- Purpose: a large, showy eyelash at the side of a robot's head, legible from 3 m.
- It swings through 40° at 200°/s about a fore-and-aft pin near its inner end, and should reach at least 75 mm from that pin.
- Seat: a flat hub on the end of the pin, which has an M2.5 thread on its axis. Two keys, each 9 × 1.5 mm and 1.3 mm high, lie parallel, 3.4 mm to either side of the axis.
- The screw's head is 4.7 mm across.
- Drive: a micro servo, 0.18 N m at stall. The blade should be light.
- Ten a year, indoors, no load but its own weight.

A single flat blade of this length would flutter, and a thick one would be heavy for a micro servo. I fold 1 mm aluminium by 60° along a 70 mm line. The two faces stiffen each other and show from the front and from below.

The upper face's tip is 80 mm out and 25 mm up from the pin, so 84 mm away. Four slanted slots in each face take out weight and give the look of single lashes.

The hub's keys carry the torque: 0.18 N m over 6.8 mm is 26 N on each, little even for 1 mm sheet. Their slots are 9.3 × 1.7 mm. The screw passes a 2.9 mm hole, and its head fits between the keys, which stand 0.3 mm above the sheet. The blade is laser cut, folded, milled at one key slot and painted yellow. The hole and the slot farther from the fold are repeated in the lower face.

The upper face's key slot next to the fold starts 1.1 mm from the bend. Cut before folding, it would need about 3 mm, twice the sheet plus the bend's radius, or folding pulls it out of shape and the key may not enter. I therefore leave it out of the laser's drawing and have it milled to 9.3 × 1.7 mm after folding, 3.4 mm from the hole's centre. In the lower face such a slot would hold nothing, so there is none.

CAD program (FreeCAD, mm):

```python
"""Right lash blade. x runs along the fold, and the lower face comes forward along z.
The origin is the fold's inner end, where the upper face's bend begins; the pin's axis is at x = 9.5, y = 5.35, and the hub lies on z = 0."""

import math
import FreeCAD as App
import Part
from FreeCAD import Vector

THIN = 1
M2, M25, M3, M4 = 2, 2.5, 3, 4  # thread sizes
CLEAR = {M2: 2.4, M25: 2.9, M3: 3.4, M4: 4.5}
RIGHT, LEFT = 1, -1  # as the viewer sees them
LASH_FOLD = 60
LASH_L, LASH_HEEL = 70, (-1, 9)
LASH_UPPER, LASH_LOWER = [(89.5, 31.5), (22.5, 24)], [(81.5, 31), (24.5, 24)]  # tip and shoulder of each face
LASH_SLOTS, LASH_SLOT, LASH_SLOT_RIM = (22.2, 33, 45.5, 58), 6.6, (4.2, 4)
LASH_PIVOT = (9.5, 6.5)
KEY = (9, 1.5)
KEY_OFF = 3.4
X = Vector(1, 0, 0)


def setback(angle, t):
    """From the corner of a fold's outer faces back to where its bend begins."""
    return 2 * t * math.tan(math.radians(angle) / 2)


def outline(points):
    """A polygon of sheet on z = 0; a third number rounds that corner."""
    corners, runs = [Vector(*p[:2]) for p in points], []
    for k, (corner, point) in enumerate(zip(corners, points)):
        back, on = (corners[k - 1] - corner).normalize(), (corners[(k + 1) % len(corners)] - corner).normalize()
        r, half = (*point, 0)[2], back.getAngle(on) / 2
        runs.append([corner + back * (r / math.tan(half)), corner + (back + on).normalize() * (r / math.sin(half) - r), corner + on * (r / math.tan(half))] if r else [corner])
    edges = []
    for a, b in zip(runs, runs[1:] + runs[:1]):
        if len(a) == 3:
            edges.append(Part.Arc(*a).toShape())
        edges.append(Part.LineSegment(a[-1], b[0]).toShape())
    return Part.Face(Part.Wire(edges)).extrude(Vector(0, 0, THIN))


def key_slot(x, y):
    """The cutter for a key's slot, centred on x, y."""
    r = (KEY[1] + 0.2) / 2
    half = (KEY[0] + 0.3) / 2 - r
    edges = [
        Part.LineSegment(Vector(x - half, y - r), Vector(x + half, y - r)),
        Part.Arc(Vector(x + half, y - r), Vector(x + half + r, y), Vector(x + half, y + r)),
        Part.LineSegment(Vector(x + half, y + r), Vector(x - half, y + r)),
        Part.Arc(Vector(x - half, y + r), Vector(x - half - r, y), Vector(x - half, y - r)),
    ]
    return Part.Face(Part.Wire([e.toShape() for e in edges])).extrude(Vector(0, 0, THIN))


def lash_leaf(flip, tip, shoulder):
    """One of the blade's two faces, flat on z = 0; its sizes count from the fold's corner."""
    start = setback(LASH_FOLD, THIN)
    at = lambda x, y, *r: (x, flip * (y - start), *r)
    leaf = outline([at(0, start), at(LASH_L, start), at(*tip, 0.3), at(*shoulder, 1), at(*LASH_HEEL, 1)])
    slope, skew = (tip[1] - shoulder[1]) / (tip[0] - shoulder[0]), 0.85 * (tip[0] - LASH_L) / tip[1]
    low, rim = LASH_SLOT_RIM
    reach = lambda foot: (shoulder[1] - rim - low + slope * (foot - shoulder[0])) / (1 - slope * skew)
    cutters = []
    for x in LASH_SLOTS:
        cutters.append(outline([at(x, low), at(x + LASH_SLOT, low), *[at(foot + reach(foot) * skew, low + reach(foot)) for foot in (x + LASH_SLOT, x)]]))
    px, py = at(*LASH_PIVOT)
    cutters.append(Part.makeCylinder(CLEAR[M25] / 2, THIN, Vector(px, py, 0)))
    # one on each side of the pivot; the one next to the fold is in the upper face only, and is milled after folding
    cutters.append(key_slot(px, py + flip * KEY_OFF))
    if flip > 0:
        cutters.append(key_slot(px, py - KEY_OFF))
    return leaf.cut(cutters)


side = RIGHT

upper = lash_leaf(1, *LASH_UPPER)

# the bend's inner radius is the sheet's thickness
centre, hinge = Vector(0, 0, 2 * THIN), Vector(-1, 0, 0)
section = Part.Face(Part.makePolygon([
    Vector(0, 0, 0), Vector(LASH_L, 0, 0), Vector(LASH_L, 0, THIN), Vector(0, 0, THIN), Vector(0, 0, 0),
]))
bend = section.revolve(centre, hinge, LASH_FOLD)

lower = lash_leaf(-1, *LASH_LOWER).rotated(centre, hinge, LASH_FOLD)

blade = upper.fuse([bend, lower]).removeSplitter()
if side == LEFT:
    blade = blade.mirror(Vector(0, 0, 0), X)

result = blade
Part.show(result)
```
